Between the skins of a drone's port wing, next to the fuselage, something light must keep both skins in shape. In mm, x is aft of the aileron hinge line (negative forward), y up from that line and z outboard from the panel's root.

- Free length: z 11.2 to 296.2, from the end of a locating pin in the root rib (12 across, at x = -52) to the next rib.
- Skins: inner faces of 1.2 thick skins on a section 58 thick at the root and 52 at z = 296, whose leading edge runs from x = -362 at the root to -324 at z = 296. A rear spar's front face is at x = -12.
- Already in place: a 40 mm tube along x = -207, its axis at y = 5 at the root and 3 at z = 296; a spar 10 thick, at x = -172 at the root and -155 at z = 296, its top at y = 26 and 23 there; between them, a lower bonded filler.
- A cable bundle 20 across runs along x = -285 at y = 3, from a 56 x 28 plug, centred at y = 4, that ends at z = 15.
- The part goes in from above, after all of these.
- Skin load: 3 kPa.
- Needed: 30 a year.

At 3 kPa the skins need many points of support rather than strength, so rigid polystyrene foam is enough. I mill it, because each pocket differs and 30 a year doesn't pay for a foaming mould.

Every pocket opens underneath. The core can then be lowered over tube, spar and cables in one move, while its upper face stays whole under the top skin. One pocket spans the tube, filler and spar. Another clears the cables, with a wider mouth for the plug as far as z = 30. Behind the spar two hollows only save weight; they leave walls of about 10 mm or more and at least 6 mm of foam under the upper skin's bond.

The core runs from z = 12 to 296.1, which leaves 0.8 mm at the locating pin and a bond line of 0.1 mm at the outer rib. It is cut flat 0.1 mm ahead of the rear spar for the same reason. Pocket corners have a 6.5 mm radius for a 12 mm cutter, long enough to reach the depth.

The part in CadQuery (millimetres):

```python
"""Port inner core."""

import cadquery as cq

SKIN = 1.2
PLY = 6
BOND = 0.1
HINGE_Y = 397
ROOT = 425
ROOT_GAP = 0.8
SURFACE_CHORD = 53
SKIN_END, SKIN_END_HALF, REAR_SPAR = -4, 7, -12
WING = [(0, -362, 35, 25), (1955, -114, 13, 8)]
JOINER_Y = 190
JOINER_D = 40
TANG_HEAD = (20, 4)
SPAR_X = (-172, -62)
SPAR_T = 10
SPAR_COVER = 3.3
WAY_Y = 112
BOOM_X = 740
RIB_PAIR = 15
RIB_PAIR_T = 6


def inset(grid, depth, gains):
    """Rings of points, moved square to the surface that they span, outward for a positive depth; a curve's control points move further than the curve, by their gains."""
    out = []
    for i, ring in enumerate(grid):
        before, after, moved = grid[max(i - 1, 0)], grid[min(i + 1, len(grid) - 1)], []
        for j, p in enumerate(ring):
            across = (ring[(j + 1) % len(ring)] - p).normalized() + (p - ring[j - 1]).normalized()
            moved.append(p + (after[j] - before[j]).cross(across).normalized() * (depth * gains[j]))
        out.append(moved)
    return out


def foil(z, nose, above, below, blunt=3.5):
    """Control points of a wing section: over the top from the leading to the trailing edge, and back underneath."""
    chord, halves = SURFACE_CHORD - nose, []
    for side, high in ((1, above), (-1, below)):
        end = max(SKIN_END_HALF, high / 5)
        halves.append([cq.Vector(x, side * y, z) for x, y in (
            (nose + 0.045 * high, 0.75 * high), (nose + 0.2 * chord, 1.4 * high), (SKIN_END - chord / 3, end + 0.9 * (high - end)),
            (SKIN_END, end), (SKIN_END + 25, 0.6 * end), (SURFACE_CHORD - 0.2, blunt))])
    return [cq.Vector(nose, 0, z), *halves[0], cq.Vector(SURFACE_CHORD, 0, z), *halves[1][::-1]]


FOIL_GAINS = (1, 1.8, 1, 1, 1, 0.8, 2.2, 1.1, 2.2, 0.8, 1, 1, 1, 1.8)


def ring_of(panel, z, depth=0):
    """The section of a straight-tapered panel at z, depth inside its outer face."""
    a, b = panel
    rings = [foil(*(u + (v - u) * (s - a[0]) / (b[0] - a[0]) for u, v in zip(a, b))) for s in (z - 1, z, z + 1)]
    return [cq.Vector(SKIN_END if k in (4, 10) else p.x, 0 if k in (0, 7) else p.y, z)
            for k, p in enumerate(inset(rings, -depth, FOIL_GAINS)[1])]


def half_of(ring, side):
    """Control points of the upper (1) or lower (-1) skin, from the leading edge aft."""
    return ring[:5] if side > 0 else ring[:1] + ring[:9:-1]


def height_of(panel, z, x, depth):
    """The height of the upper skin at z and x, depth inside its outer face."""
    curve, low, high = cq.Edge.makeBezier(half_of(ring_of(panel, z, depth), 1)), 0.0, 1.0
    for _ in range(24):
        middle = (low + high) / 2
        if curve.positionAt(middle, mode="parameter").x < x:
            low = middle
        else:
            high = middle
    return curve.positionAt(low, mode="parameter").y


def box_section(panel, z, depth=SKIN + BOND):
    """The room between a panel's skins at z, as a closed wire."""
    ring = ring_of(panel, z, depth)
    return cq.Wire.assembleEdges([
        cq.Edge.makeBezier(half_of(ring, 1)),
        cq.Edge.makeLine(ring[4], ring[10]),
        cq.Edge.makeBezier(half_of(ring, -1)[::-1]),
    ])


SPAR_TOPS = [height_of(WING, row[0], x, SKIN) - SPAR_COVER for row, x in zip(WING, SPAR_X)]


def spar_at(z):
    """The main spar at z: its middle along the chord and its upper edge."""
    t = z / WING[1][0]
    return [a + (b - a) * t for a, b in (SPAR_X, SPAR_TOPS)]


BOOM_RIB = BOOM_X - RIB_PAIR - RIB_PAIR_T / 2 - ROOT - ROOT_GAP
CORE_START, CORE_END, CORE_CUTTER = PLY + TANG_HEAD[1] + 2, BOOM_RIB - BOND, 12
CORE_WEB, CORE_ROOF, CORE_BACK = 10, 6, -46  # foam beside and over a hollow, and where the last one ends


def hollows(count, *ends):
    """Side by side between two ends, each of which is a z, a front and a back."""
    def cell(k, z, front, back):
        pitch = (back - front + CORE_WEB) / count
        walls = front + k * pitch, front + (k + 1) * pitch - CORE_WEB
        return z, *walls, min(height_of(WING, z, x, SKIN + BOND) for x in walls) - CORE_ROOF

    return [[cell(k, *end) for end in ends] for k in range(count)]


def core_pockets():
    """Open underneath, so that a core is lowered over spar and cables. Each has, at either end, its z, front, back and roof."""
    ends = CORE_START - 10, CORE_END + 10
    cables, joiner = WAY_Y - HINGE_Y, JOINER_Y - HINGE_Y - JOINER_D / 2 - 1

    def spar(z):
        middle, top = spar_at(z)
        return z, joiner, middle + SPAR_T / 2 + 0.2, top + 0.2

    return [
        [spar(z) for z in ends],  # joiner and spar
        [(z, cables - 14, joiner - CORE_WEB, 15) for z in ends],  # cable way
        [(z, cables - 30, cables + 30, 19) for z in (ends[0], 30)],  # plug
        *hollows(2, *((z, spar(z)[2] + CORE_WEB, CORE_BACK) for z in (CORE_START + CORE_WEB, CORE_END - CORE_WEB))),
    ]


def make_pocket(pocket):
    (z0, front0, back0, roof0), (z1, front1, back1, roof1) = pocket
    above = (
        cq.Workplane(cq.Plane(origin=(0, roof0, z0), xDir=(1, 0, 0), normal=(0, z1 - z0, roof0 - roof1)))
        .rect(1000, 1000)
        .extrude(100)
    )
    return (
        cq.Workplane("XZ", origin=(0, 40, 0))
        .polyline([(front0, z0), (back0, z0), (back1, z1), (front1, z1)])
        .close()
        .extrude(80)
        .edges("|Y")
        .fillet(CORE_CUTTER / 2 + 0.5)
        .cut(above)
    )


def make_core():
    core = cq.Workplane(obj=cq.Solid.makeLoft([box_section(WING, z) for z in (CORE_START, CORE_END)], True))
    core = core.cut(cq.Workplane("YZ", origin=(REAR_SPAR - BOND, 0, 0)).rect(200, 1000).extrude(50))
    for pocket in core_pockets():
        core = core.cut(make_pocket(pocket))
    return core


result = make_core()
```
